A 60 × 60 × 3 mm steel tube stands upright on a seat and carries the torso, arms and head of a robot that plays the piano. This part joins the tube to the seat. Positions are from the tube's axis, forward being positive.

- Two 40 mm cross tubes under the seat sheet take M10 bolts at -30 and +100 mm, 65 mm to each side.
- A trunk of cables rises in front of the tube, in a grommet that needs a 40 mm hole, centred at +59 mm.
- Both arms braking at once bend the tube forward or back with 108 N m. Any spring here moves the fingers off their keys.
- Ten a year.

Stiffness matters most here, because a small tilt at the foot grows on the way up to the shoulders. The foot is a 10 mm plate of S235, laser-cut, welded under the tube and powder-coated with it. A 5 mm plate would be eight times as springy.

It is 170 mm square and centred on the bolts, not on the tube. That leaves 20 mm of plate beyond each bolt's centre and makes room for the trunk in front. The bolts have 11 mm holes.

108 N m over 130 mm between the bolt rows is 830 N. At the tube's front face, 70 mm from the front bolts, this bends the plate. Even if only the tube's width of 60 mm carried it, that is 830 × 70 / 1,000 = 58 MPa. The 40 mm trunk hole begins 9 mm ahead of the tube, clear of the weld.

The part in build123d (millimetres):

```python
"""Spine foot. X points forward; the origin is 20 mm ahead of the tube's axis, on the plate's underside."""

import math
from build123d import *

FOOT, FOOT_SHEET, FOOT_X, FOOT_BOLTS = 170, 10, 15, 130
TRUNK_X, TRUNK_HOLE = 39, 40
CUT = Mode.SUBTRACT
Z = Vector(0, 0, 1)
CLEAR = {1.6: 1.8, 2: 2.4, 2.5: 2.9, 3: 3.4, 4: 4.5, 5: 5.5, 6: 6.6, 8: 9, 10: 11}


def sin(a):
    return math.sin(math.radians(a))


def cos(a):
    return math.cos(math.radians(a))


def grid(a, b, at=(0, 0)):
    return [(at[0] + i * a / 2, at[1] + j * b / 2) for i in (-1, 1) for j in (-1, 1)]


def point(axis, level, p):
    """A point of the plane across X (y, z), Y (x, z) or Z (x, y)."""
    return Vector(level, p[0], p[1]) if axis.X else Vector(p[0], level, p[1]) if axis.Y else Vector(p[0], p[1], level)


def on(axis, level, places):
    return [point(axis, level, p) for p in places]


def facing(axis, edges):
    face = Face(Wire(edges))
    return face if face.normal_at().dot(axis) > 0 else -face


def sketch(axis, level, corners):
    """A closed outline across that axis; a corner's third number is its radius."""
    spots, ends, edges = on(axis, level, corners), [], []
    for k, p in enumerate(spots):
        r = corners[k][2] if len(corners[k]) > 2 else 0
        a, b = (spots[k - 1] - p).normalized(), (spots[(k + 1) % len(spots)] - p).normalized()
        half = a.get_angle(b) / 2
        run = r * cos(half) / sin(half)
        ends.append((p + a * run, p + (a + b).normalized() * (r / sin(half) - r) if r else None, p + b * run))
    for (start, middle, end), after in zip(ends, ends[1:] + ends[:1]):
        if middle is not None:
            edges.append(Edge.make_three_point_arc(start, middle, end))
        if (after[0] - end).length > 1e-6:
            edges.append(Edge.make_line(end, after[0]))
    return facing(axis, edges)


def oblong(u0, u1, v0, v1, r=0):
    return [(u0, v0, r), (u1, v0, r), (u1, v1, r), (u0, v1, r)]


def rod(d, start, along, length):
    return Solid.make_cylinder(d / 2, length, Plane(Vector(start), z_dir=along))


def holes(d, places, along, depth):
    add([rod(d, p, along, depth) for p in places], mode=CUT)


FOOT_PLACES = grid(FOOT_BOLTS, FOOT_BOLTS, (FOOT_X, 0))

with BuildPart() as piece:
    extrude(sketch(Z, 0, oblong(FOOT_X - FOOT / 2, FOOT_X + FOOT / 2, -FOOT / 2, FOOT / 2, 10)), FOOT_SHEET)
    holes(CLEAR[10], on(Z, 0, FOOT_PLACES), Z, FOOT_SHEET)
    holes(TRUNK_HOLE, [(TRUNK_X, 0, 0)], Z, FOOT_SHEET)

result = piece.part
```
